Each of the two cams in a valve's switch box sits on a collar that ties it to the shaft, yet lets a fitter reset it with one finger.

- Shaft: 11.95 mm diameter with two flats 9.5 mm apart; the collar slides on from the end.
- A clip 18.5 mm across stops the collar on one side; a spring presses the cam onto it from the other.
- Cam: has a skirt 2.3 mm deep that drops over the collar, with room for a bore of up to 23 mm. Pushed back against the spring it comes free, turns and drops in again.
- Setting steps: 5°.
- Load: only the rollers of small switches.
- Dry, inside a sealed box.
- The same piece must serve the upper cam upside down.
- 6,000 a year.

Steps of 5° mean 360 / 5 = 72 positions, so the rim carries 72 small splines. Cutting them would cost more than the part is worth; moulded in acetal they come free, and they slide in the cam without grease.

The splines are plain triangles, 0.5 mm high, between diameters of 21.5 and 22.5 mm. Out there each is nearly 1 mm wide, still easy to mould, and the cam's bore keeps within its 23 mm.

The collar is 2.5 mm thick. The cam's 2.3 mm skirt therefore stops short of the clip's side, and the cam's web lands on the collar's face.

The hole is round with two flats, 0.03 mm a side over the shaft's, which keeps the slack to about half a degree either way. Both faces are flat and alike, so one mould serves both cams.

The model, in build123d:

```python
"""Cam collar."""

import math
from build123d import *

CUT = Mode.SUBTRACT
SHAFT_D = 12
SHAFT_AF = 9.5
SPLINES = 72
SPLINE_R = 10.75
SPLINE_H = 0.5
COLLAR_T = 2.5


def outline(corners, plane=Plane.XY):
    """A face from corners (u, v), or (u, v, radius) where they are rounded."""
    anticlockwise = sum(a[0] * b[1] - a[1] * b[0] for a, b in zip(corners, corners[1:] + corners[:1])) > 0
    with BuildSketch(plane) as face:
        Polygon(*[c[:2] for c in corners][::1 if anticlockwise else -1], align=None)
        for u, v, radius in (c for c in corners if len(c) == 3):
            fillet(face.vertices().sort_by_distance((u, v, 0))[0], radius)
    return face.sketch


def polar(radius, angle):
    return radius * math.cos(math.radians(angle)), radius * math.sin(math.radians(angle))


def splines(play=0):
    return outline([polar(SPLINE_R + play + k % 2 * SPLINE_H, 180 * k / SPLINES) for k in range(2 * SPLINES)])


with BuildPart() as collar:
    extrude(splines(), COLLAR_T)
    with BuildSketch():
        Circle(SHAFT_D / 2 + 0.05)
        Rectangle(SHAFT_AF + 0.06, 2 * SHAFT_D, mode=Mode.INTERSECT)
    extrude(amount=COLLAR_T, mode=CUT)

result = collar.part
```
